A shore cabinet of about a tonne is craned by four swivel eyes, one on top of each corner post, which makes 160 places a year. The post is S235 square tube, 38.1 mm outside with a 3 mm wall and an inner corner radius of 2 mm, and is open at the top. The eye has an M16 thread, 24 mm long, and a round seat of 35 mm that must bear flat on the post's end. A sling pulls it with up to 7.4 kN at 45°, acting 34 mm above that end. The frame stands outdoors and is painted.

The tube's wall can't hold a thread, so a solid block fills its mouth. I saw it from 31.75 mm square bar of S235, which slides into the 32.1 mm opening and welds to the post.

It is 32 mm long, so all 24 mm of the eye's thread bear, one and a half diameters. The thread is tapped after welding, when heat can no longer distort it.

A 3 mm bevel round the top takes the weld, which is ground flush for the eye's seat. The pull splits into 5.2 kN up and 5.2 kN sideways. Upward it gives 5,200 / (127 × 3) = 14 MPa in the weld. The sideways part, 34 mm up, adds 177 N m over about 3,000 mm³, or 59 MPa. Both shear the weld along the post's wall, so the sum of 73 MPa compares with a yield in shear of 235 / √3 = 136, which leaves a factor of 1.9.

The part in CadQuery (millimetres):

```python
"""Post plug."""

import cadquery as cq

INCH = 25.4
TUBE_WALL = 3
LIFT_THREAD = 16
POST_PLUG_W, POST_PLUG_L, POST_PLUG_R = 1.25 * INCH, 32, 2  # square bar


def make_post_plug():
    """Takes a lifting eye's whole thread. Its bevel is welded full to the post all round and ground flush."""
    blank = cq.Workplane("XY").rect(POST_PLUG_W, POST_PLUG_W).extrude(-POST_PLUG_L)
    bar = blank.edges("|Z").fillet(POST_PLUG_R)
    bevelled = blank.faces(">Z").edges().chamfer(TUBE_WALL)
    return bar.intersect(bevelled).faces(">Z").workplane(origin=(0, 0, 0)).hole(LIFT_THREAD)


result = make_post_plug()
```
